A removable guard rail runs round an exhibited satellite: an aluminium tube, 30 x 2 mm, bent to a centre-line radius of 1,287 mm and made in two halves. Eight plates, flat at their outer ends, hold it. We need the piece that ties the rail to a plate.

All radii are from the rail's centre. Each plate is 6 mm thick and 200 mm wide and ends at radius 1,262 mm. It has 5.5 mm holes 1,244 mm out along its middle line, and 25 and 75 mm to either side of that line. Its upper face lies 3 mm below the tube's axis.

At two of the plates the rail's halves meet on the middle line, and each half must come away with its own pieces on it. Someone may put 1 kN on the rail. Visitors touch it, so no sharp edges. Sixteen a year, two to a plate.

The rail parts over the middle of a plate, so each piece covers one half of the plate's width and stops 2 mm short of the middle line. Made that way everywhere, one shape does for all sixteen: turned over, it fits the other side.

It is a flat piece of 5052, 98 mm wide and about 44 mm deep, cut by laser and tumbled to take off the edges. The outer edge is an arc of 1,272 mm radius, which lies against the inside of the tube for welding on both faces. At 6 mm thick, resting on the plate, its middle is level with the tube's axis.

Two 5.5 mm holes take M5 screws. If the plate gave no support beyond them, 1 kN at 43 mm would bend a section of 87 x 6 mm at 82 MPa. That is too much so near the weld: its heat can soften 5052 to a yield of about 65 MPa for 25 to 30 mm, and the holes lie 26 to 28 mm from it. But weight on the rail presses the piece on the plate, which supports it out to 1,262 mm. That leaves a lever of 25 mm, and 43 MPa in the full 98 x 6 mm. An upward pull has no such support, and could bend the piece for good from about 0.8 kN.

CAD program (FreeCAD, mm):

```python
"""Hoop lug. Welded inside the hoop, two to each standoff; z = 0 is its underside."""

import FreeCAD as App
import Part
from FreeCAD import Vector

CLEAR = {3: 3.4, 4: 4.5, 5: 5.5, 6: 6.6, 8: 9, 10: 10.5}
HOOP_R = 1287
HOOP_D = 30
STANDOFF_W = 200
HOOP_LUG_R = 1228
HOOP_LUG_T = 6
HOOP_LUG_GAP = 4
HOOP_LUG_SCREWS = ((1244,), (25, 75))


def grid(xs, ys):
    return [(x, y) for x in xs for y in ys]


def drill(shape, z, points, d, depth):
    """Holes from the level z downward, in the given shape."""
    holes = [Part.makeCylinder(d / 2, depth, Vector(x, y, z - depth)) for x, y in points]
    return shape.cut(holes)


lug = Part.makeBox(
    HOOP_R - HOOP_LUG_R,
    (STANDOFF_W - HOOP_LUG_GAP) / 2,
    HOOP_LUG_T,
    Vector(HOOP_LUG_R, HOOP_LUG_GAP / 2, 0),
)
lug = lug.common(Part.makeCylinder(HOOP_R - HOOP_D / 2, HOOP_LUG_T))
lug = drill(lug, HOOP_LUG_T, grid(*HOOP_LUG_SCREWS), CLEAR[5], HOOP_LUG_T)

result = lug
Part.show(result)
```
